This is the outer shell of a small table robot's base. Heights are from the table; x is to the side and y rearward from the waist axis.
- Sits on a chassis at height 14, held by M3 screws from below at (±110, -42) and (±60, 144.5).
- Encloses wheels out to x = ±102 and decks 146 mm square, centred at y = 25.
- An 86 mm bearing housing rises through the top on the axis. A collar turns above, its underside at 233.5.
- Arms hang beside it from x = ±143. Depth at most 300.
- Six range sensors at height 36 face 0° (ahead), ±45°, ±135° and 180°. Each has two 16 mm cans, 22 apart and 12 long, on a 43 x 20 board with screws 7 above and below centre.
- A flush rear hatch, 148.8 square, centred at 131, has M3 screws at x = ±36, 68 above and below centre.
- A 16 mm stop button faces up at (0, 131) and is slapped with 50 N.
- Ten a year, indoors.

Sensor holders, a hatch ledge and screw lugs all sit inside a closed shape, and only ten are needed a year. I print it in PA12 powder and paint it, with 2.5 mm walls and no tooling.

The front is a half circle of 135 mm radius, which gives the three front sensors equal seats and stays 8 mm inside the arms. The back is flat behind the lower part of the hatch. Above a height of about 107 the widening corners reach the hatch's sides, so to lie flush it must curve with the wall, by up to 3 mm at its upper corners. The top is at 232, leaving 1.5 mm under the collar, and its 96 mm opening clears the housing by 5 mm all round.

Each sensor gets a block 12 mm deep with 16.5 mm holes, so the cans are guided over their length. The hatch lies on a ledge 6 mm wide and 2 mm thick, with four lugs bored 4 mm for inserts. Four more lugs stand on the chassis.

The stop button is 19.5 mm from the rear wall. If 50 N spreads over about 59 mm of the top, bending is 6 x 50 x 19.5 / (59 x 2.5²) = 16 MPa, about a third of the material's strength.

The model, in build123d:

```python
"""Drum."""

import math
from functools import cache
from build123d import *

PLATE = 3
WALL = 2.5  # printed shells
DRUM_R, DRUM_Y, DRUM_BACK = 135, 20, 153
DRUM_FOOT, DRUM_TOP, DRUM_EDGE = 8, 232, 5
DRUM_CORNER_FOOT, DRUM_CORNER_TOP = 35, 90  # the two rear corners
DRUM_OPENING = 96
DRUM_LUGS = [(s * x, y) for x, y in ((110, -42), (60, 144.5)) for s in (1, -1)]
SONAR_Z, SONAR_STEP, SONAR_PITCH, SONAR_CAN, SONAR_DEPTH = 36, 45, 22, 16, 12
SONAR_BOARD = (43, 20, 1.6)
SONAR_SCREWS = [(0, 7), (0, -7)]
HATCH = 150
HATCH_Z = 131
LEDGE = 6
LEDGE_T = 2
HATCH_SCREWS = [(x, z) for x in (-36, 36) for z in (-68, 68)]
STOP_Y = 131  # the stop button faces up behind the collar, so that a slap goes into the table
CHASSIS_Z = 11
CHASSIS_TOP = CHASSIS_Z + PLATE
ON = (Align.CENTER, Align.CENTER, Align.MIN)
UNDER = (Align.CENTER, Align.CENTER, Align.MAX)
CUT = Mode.SUBTRACT


def frame(origin, y_dir, z_dir):
    return Location(Plane(origin, x_dir=Vector(y_dir).cross(Vector(z_dir)), z_dir=z_dir))


def corner_radius(z):
    """The drum's rear corners widen from the foot to the top."""
    return DRUM_CORNER_FOOT + (DRUM_CORNER_TOP - DRUM_CORNER_FOOT) * (z - DRUM_FOOT) / (DRUM_TOP - 2 * DRUM_EDGE - DRUM_FOOT)


def sonar_places():
    """Three modules look ahead; three more look back."""
    r = corner_radius(SONAR_Z)
    seats = [((0, DRUM_Y), DRUM_R, a) for a in (-SONAR_STEP, 0, SONAR_STEP)]
    seats += [((DRUM_R - r, DRUM_BACK - r), r - 0.6, 180 - SONAR_STEP), ((0, 0), DRUM_BACK, 180), ((r - DRUM_R, DRUM_BACK - r), r - 0.6, 180 + SONAR_STEP)]
    return [Pos(*centre, SONAR_Z) * Rot(0, 0, turn) * frame((0, 0.2 - reach, 0), (0, 0, 1), (0, -1, 0)) for centre, reach, turn in seats]


HATCH_AT = frame((0, DRUM_BACK, HATCH_Z), (0, 0, 1), (0, 1, 0))
STOP_AT = Pos(0, STOP_Y, DRUM_TOP)


def drum_plan(z, inset, corner):
    r, back = DRUM_R - inset, DRUM_BACK - inset
    with BuildSketch(Plane.XY.offset(z)) as plan:
        with BuildLine():
            ThreePointArc((-r, DRUM_Y), (0, DRUM_Y - r), (r, DRUM_Y))
            FilletPolyline((r, DRUM_Y), (r, back), (-r, back), (-r, DRUM_Y), radius=corner - inset)
        make_face()
    return plan.sketch


@cache
def drum_body(inset):
    shoulder = DRUM_TOP - 2 * DRUM_EDGE
    with BuildPart() as drum:
        loft([drum_plan(DRUM_FOOT, inset, DRUM_CORNER_FOOT), drum_plan(shoulder, inset, DRUM_CORNER_TOP)], ruled=True)
        extrude(drum_plan(shoulder, inset, DRUM_CORNER_TOP), amount=2 * DRUM_EDGE - inset, dir=(0, 0, 1))
        fillet(drum.edges().group_by(Axis.Z)[-1], DRUM_EDGE - inset)
    return drum.part


def hatch_block(grow):
    with BuildPart() as block:
        with BuildSketch(Plane(HATCH_AT).offset(1)):
            RectangleRounded(HATCH + 2 * grow, HATCH + 2 * grow, 12 + grow)
        extrude(amount=-25)
    return block.part


with BuildPart() as opening:
    add(hatch_block(0))
    add(drum_body(WALL), mode=CUT)
with BuildPart() as fittings:
    add(hatch_block(LEDGE))  # the hatch lies on a ledge with four lugs
    add(hatch_block(-LEDGE), mode=CUT)
    add(drum_body(WALL + LEDGE_T), mode=CUT)
    with Locations(HATCH_AT), Locations(*[(x, math.copysign(HATCH / 2 - 4, z)) for x, z in HATCH_SCREWS]):
        Box(14, 18, WALL + 9, align=UNDER)
    with Locations(*sonar_places()), Locations((0, 0, -SONAR_DEPTH)):  # sonar holders
        Box(SONAR_BOARD[0], SONAR_BOARD[1] + 2, SONAR_DEPTH, align=ON)
    with Locations(*[(x, y, CHASSIS_TOP) for x, y in DRUM_LUGS]):  # these stand on the chassis
        Cylinder(8, 10, align=ON)
with BuildPart() as room:
    add(drum_body(WALL))
    add(fittings.part, mode=CUT)
with BuildPart() as drum:
    add(drum_body(0))
    add(room.part, mode=CUT)
    with Locations((0, 0, DRUM_TOP)):
        Cylinder(DRUM_OPENING / 2, 4 * WALL, mode=CUT)
    with Locations(STOP_AT):  # 16 mm panel hole
        Cylinder(8.1, 4 * WALL, mode=CUT)
    with Locations(*[(x, y, CHASSIS_TOP) for x, y in DRUM_LUGS]):
        Cylinder(2, 7, align=ON, mode=CUT)
    with Locations(*sonar_places()), Locations((0, 0, -SONAR_DEPTH)):
        with GridLocations(SONAR_PITCH, 0, 2, 1):
            Cylinder(SONAR_CAN / 2 + 0.25, SONAR_DEPTH + 4, align=ON, mode=CUT)
        with Locations(*SONAR_SCREWS):
            Cylinder(0.85, 7, align=ON, mode=CUT)
    add(opening.part, mode=CUT)
    with Locations(HATCH_AT), Locations(*HATCH_SCREWS):
        Cylinder(2, WALL + 7, align=UNDER, mode=CUT)

result = drum.part
```
